The lower end of a swinging link needs a fixed axle that stands out from an upright plate. All distances are from the plate's machined seat.

- Plate: 24 mm thick, with a seat 76 across, a 30 mm bore, and four 9 mm holes on a 56 mm circle, reached only from behind.
- Link boss: 50 long, its middle at 38. It holds two bearings, 25 x 52 x 15, flush with its ends, and a 20 mm spacer between their inner rings.
- Outside the outer bearing come a 2 mm spacer and a cap with a 9 mm centre hole. These must clamp the inner rings.
- Load: 3 kN in any direction across the axle, at the boss's middle, when the arm hits its end stop.
- The link swings 90 degrees, about once per casting cycle.
- 300 a year.

The axle is loaded as a cantilever, so its root decides. From the boss's middle to the journal's root is 25 mm: 3 kN x 25 mm = 75 N m, or 49 MPa on 25 mm diameter. C45 takes that easily, and the part can be turned from bar.

A 74 mm flange, 12 mm thick, sits in the seat. A 10 mm spigot of 29.98 mm locates it in the bore. The screws come from behind, so the flange itself is tapped with four M8 threads.

In front of the flange a shoulder, 31 mm across and 1 mm long, touches only the inner ring and keeps the turning boss off the flange. The journal ends at 64.5 mm, half a millimetre short of the outer spacer's face. So the M8 screw in its end clamps cap, spacer and inner rings against the shoulder, and never the axle itself.

The part in CadQuery (millimetres):

```python
"""Stub axle. z = 0 is the middle of the link's boss; the plate's seat lies at z = 38, and the journal points to -z."""

import cadquery as cq

THREADS = {"M8": (8, 1.25, 6.8)}
SEAT = 1  # depth of the seats that are milled into rolled plate

PIVOT_BEARING = (25, 52, 15)  # 6205
ROOT_BOSS_L = 50
SHOULDER_D = 31
SPACER_T = 2
PED_W0 = 37
AXLE_FLANGE_D, AXLE_FLANGE_T, AXLE_PILOT, AXLE_PCD = 74, 12, 30, 56
AXLE_SEAT = PED_W0 + SEAT

JOURNAL = PIVOT_BEARING[0] / 2
AXLE_END = -ROOT_BOSS_L / 2 - SPACER_T + 0.5
AXLE_PROFILE = [(0, AXLE_SEAT + 10), (AXLE_PILOT / 2 - 0.71, AXLE_SEAT + 10), (AXLE_PILOT / 2 - 0.01, AXLE_SEAT + 9.3), (AXLE_PILOT / 2 - 0.01, AXLE_SEAT), (AXLE_FLANGE_D / 2, AXLE_SEAT),
                (AXLE_FLANGE_D / 2, AXLE_SEAT - AXLE_FLANGE_T), (SHOULDER_D / 2, AXLE_SEAT - AXLE_FLANGE_T), (SHOULDER_D / 2, ROOT_BOSS_L / 2), (JOURNAL, ROOT_BOSS_L / 2),
                (JOURNAL, AXLE_END + 0.7), (JOURNAL - 0.7, AXLE_END), (0, AXLE_END)]


def make_stub_axle():
    major, pitch, core = THREADS["M8"]
    axle = cq.Workplane("XZ").polyline(AXLE_PROFILE).close().revolve(360, (0, 0, 0), (0, 1, 0))
    # a tapped hole, drilled three pitches deeper
    axle = axle.faces("<Z").workplane().hole(core, 19 + 3 * pitch)
    axle = axle.faces("<Z").workplane().hole(major, 19)
    return (
        axle.copyWorkplane(cq.Workplane("XY", origin=(0, 0, AXLE_SEAT)))
        .polarArray(AXLE_PCD / 2, 45, 360, 4)
        .hole(major, AXLE_FLANGE_T)
    )


result = make_stub_axle()
```
